Coordinates in mm: x rearward from the cage stop, y from the centreline, z up from the shell's underside.
- Job: locks a pluggable transceiver in its cage and releases it when a wire handle is swung down.
- Cage tongue: needs a post 2.6 wide and 0.65 proud, front face near x 2.5. It pulls rearward with 90 N, and going in it drags the latch forward by up to 0.1.
- Hooks in the frame: slots 1.35 high, open to the front, their closed rear ends centred near x −2.1, z −0.6, at y ±5.55 to ±6.8.
- Retainer, fitted after the latch: a stop at x 1.4, y −1.45 to −3.95, keeps the latch from sliding forward out of the hooks.
- Shell's floor: sheet from z 0 to 0.2, with a notch that is open to the front and 0.35 clear of the post.
- Handle's crank: 1.0 wire, centre at x −6.4, z −0.5 when shut; it falls 0.6 while moving to x −5.0.
- Frame's stop rib for the crank: underside z −1.1, x −4.5 to −3.9, y ±3.35.
- Return spring: 2.2 across, 2.1 N down at x 3.0, y −2.6.
- Above: a wall's underside at z 3.15 between y ±0.78; a fibre port, floor z 1.355, beyond y 0.78.
- 0 to 70 °C. Yearly need: 200,000.

A rigid seesaw turns the crank's push in front into a lift at the post behind. It is a nickel-plated zinc die casting, made in two die halves without slides.

The crank falls 0.6 at 2.9 from the pivot, which gives 12°. The post, 4.65 behind the pivot, rises 0.97 and clears its 0.65.

Stubs 1.2 across fit the hooks. Each takes 45 N about 0.73 from its root, which gives 190 MPa against about 220 MPa yield at room temperature, so this is the tightest section. At 70 °C zinc yields at about 170 MPa, so the stub's skin gives a little under the full pull. The stub still holds: spread over its whole section, the 33 N·mm needs only 114 MPa. The pivot lies below the tongue, so a pull turns the post further into it.

The post's rear is a blunt point with a ramp, which pushes the tongue aside on the way in. Its face is drawn at 2.55 and its lower edge broken by 0.1, so that the tongue still drops when it has dragged the latch forward.

The arm stays between y 0.6 and −1.3, and its top is trimmed to stop on the wall at 14°. A paddle on the free side seats the spring on a pip.

The model, in FreeCAD:

```python
"""Latch. A seesaw: the bail's crank presses the plate down, and the post rises into the shell."""

from math import cos, radians, sin

import FreeCAD as App
import Part
from FreeCAD import Vector

WIDTH = 13.55
HEIGHT = 8.55
POST_X, POST_L, POST_W, POST_H = 2.5, 2.65, 2.6, 0.65
TONGUE_X, TONGUE_W = -1.0, 5.4  # room for the lip of the cage's tongue
PORT = 4.69
AXIS_Z = 3.7
NOSE_X = -7.6
NOSE_W = 13.6
FLOOR_Z = 0.25
SEAT_Z = 3.15
INSIDE_R = 0.4
PLAY = 0.15
WIRE = 1.0
SWING = 90
BAIL_X = -5.4
BAIL_Z = -0.1
CRANK = 1.1
CRANK_ANGLE = 22
LUG_Z = -1.1
STOP_X = BAIL_X - CRANK * cos(radians(CRANK_ANGLE + SWING)) + WIRE / 2
PIVOT_X, PIVOT_Z, STUB_D, ROCK, END_PLAY = -2.1, -0.6, 1.2, 14, 0.1
POST_FACE, POST_EDGE = POST_X + END_PLAY / 2, 0.1
PLATE_TOP = BAIL_Z - CRANK * sin(radians(CRANK_ANGLE)) - WIRE / 2
PLATE_W, PLATE_T, NIB_L, NIB_Z = 6.2, 0.9, 0.6, -0.45
BAR_X, BAR_END, BAR_Z, BAR_TOP, BAR_Y = -2.75, -0.2, -1.3, 0.9, 5.4
ARM_Y, ARM_TOP, ARM_END, GUSSET = 0.6, 2.6, POST_X + POST_L, 1.2  # ARM_Y: its side toward the port
PADDLE_X, PADDLE_END, PADDLE_Y, PADDLE_TOP = 1.5, 4.2, -3.8, 1.3
SPRING_AT = (3.0, -2.6)
PIP_D = 1.4
PIP_H = 0.8
PORT_FLOOR = AXIS_Z - PORT / 2


def extrude_outline(points, direction):
    """A prism on the closed outline through the points."""
    return Part.Face(Part.makePolygon(points + points[:1])).extrude(direction)


def profile_xz(points, y0, y1):
    """A prism from y0 to y1 on an outline of (x, z) points."""
    return extrude_outline([Vector(x, y0, z) for x, z in points], Vector(0, y1 - y0, 0))


def profile_xy(points, z0, z1):
    """A prism from z0 to z1 on an outline of (x, y) points."""
    return extrude_outline([Vector(x, y, z0) for x, y in points], Vector(0, 0, z1 - z0))


def post_outline():
    """The latch post from below: a blunt triangle that points to the rear."""
    x0, knee, x1, half = POST_FACE, POST_X + 0.9, POST_X + POST_L, POST_W / 2
    return [(x0, -half), (knee, -half), (x1, -0.3), (x1, 0.3), (knee, half), (x0, half)]


def swept_by_latch(z, y):
    """What lies beyond y and rises above z when the latch rocks to its stop."""
    return (
        Part.makeBox(WIDTH, WIDTH, HEIGHT, Vector(0, 0, z - PIVOT_Z))
        .rotated(Vector(0, 0, 0), Vector(0, 1, 0), ROCK)
        .translated(Vector(PIVOT_X, y, PIVOT_Z))
    )


low = PLATE_TOP - PLATE_T

# Plate, with a nib in front and a recess under the frame's stop rib
latch = profile_xz(
    [
        (NOSE_X, low),
        (TONGUE_X - 0.5, low),
        (TONGUE_X, low + 0.5),
        (TONGUE_X, PLATE_TOP),
        (BAR_X, PLATE_TOP),
        (BAR_X, LUG_Z - PLAY),
        (STOP_X - 0.2, LUG_Z - PLAY),
        (STOP_X - 0.2, PLATE_TOP),
        (NOSE_X + NIB_L, PLATE_TOP),
        (NOSE_X + NIB_L, NIB_Z),
        (NOSE_X, NIB_Z),
    ],
    -PLATE_W / 2,
    PLATE_W / 2,
)
nose_edges = [e for e in latch.Edges if e.BoundBox.XMax < NOSE_X + 0.01 and e.BoundBox.YLength > 1]
latch = latch.makeFillet(0.3, nose_edges)

# Cross bar and stubs, relieved for the cage's tongue
bar = profile_xz(
    [(BAR_X, BAR_Z), (BAR_END, BAR_Z), (BAR_END, BAR_TOP), (PIVOT_X, BAR_TOP), (BAR_X, FLOOR_Z)],
    -BAR_Y,
    BAR_Y,
)
stubs_l = NOSE_W - 0.2
stubs = Part.makeCylinder(STUB_D / 2, stubs_l, Vector(PIVOT_X, -stubs_l / 2, PIVOT_Z), Vector(0, 1, 0))
tongue = Part.makeBox(2, TONGUE_W, FLOOR_Z - BAR_Z, Vector(TONGUE_X, -TONGUE_W / 2, BAR_Z))
tongue = tongue.makeFillet(0.5, [e for e in tongue.Edges if e.BoundBox.ZLength > 1])
latch = latch.fuse(bar).fuse(stubs).cut(tongue).removeSplitter()

# Rear arm, with a paddle on the side away from the port that seats the spring and that the retainer keeps from sliding forward
arm = profile_xz(
    [(PIVOT_X, FLOOR_Z), (ARM_END, FLOOR_Z), (ARM_END, ARM_TOP), (TONGUE_X, ARM_TOP), (PIVOT_X, BAR_TOP)],
    -POST_W / 2,
    ARM_Y,
)
paddle = Part.makeBox(
    PADDLE_END - PADDLE_X, -PADDLE_Y, PADDLE_TOP - FLOOR_Z, Vector(PADDLE_X, PADDLE_Y, FLOOR_Z)
)
paddle_edges = [e for e in paddle.Edges if e.BoundBox.YMax < PADDLE_Y + 0.01 and e.BoundBox.ZLength > 0.5]
paddle = paddle.makeFillet(INSIDE_R, paddle_edges)
pip = Part.makeCone(PIP_D / 2, PIP_D / 2 - 0.1, PIP_H, Vector(*SPRING_AT, PADDLE_TOP))
gusset = profile_xy(
    [(BAR_END, ARM_Y), (BAR_END + GUSSET, ARM_Y), (BAR_END, ARM_Y + GUSSET)],
    FLOOR_Z,
    BAR_TOP,
)
latch = latch.fuse(arm).fuse(paddle).fuse(pip).fuse(gusset).removeSplitter()

# SFP latch post, with its lead-in ramp
post = profile_xy(post_outline(), -POST_H, FLOOR_Z)
root_l = ARM_Y + POST_W / 2
post_root = Part.makeBox(FLOOR_Z, root_l, FLOOR_Z, Vector(POST_FACE - FLOOR_Z, -POST_W / 2, 0)).cut(
    Part.makeCylinder(FLOOR_Z, root_l + 2, Vector(POST_FACE - FLOOR_Z, -POST_W / 2 - 1, 0), Vector(0, 1, 0))
)
latch = latch.fuse(post).fuse(post_root).removeSplitter()
ramp = profile_xz(
    [(POST_X + 1, -POST_H), (ARM_END, -POST_H), (ARM_END, 0.1)],
    -POST_W,
    POST_W,
)
post_edge = profile_xz(
    [(POST_FACE, -POST_H), (POST_FACE + POST_EDGE, -POST_H), (POST_FACE, POST_EDGE - POST_H)],
    -POST_W,
    POST_W,
)
latch = latch.cut(ramp).cut(post_edge)

# The arm stops on the wall beside the port, and nothing rises through the port's floor
latch = latch.cut(swept_by_latch(SEAT_Z, -POST_W / 2)).cut(swept_by_latch(PORT_FLOOR, ARM_Y))

result = latch.removeSplitter()
Part.show(result)
```
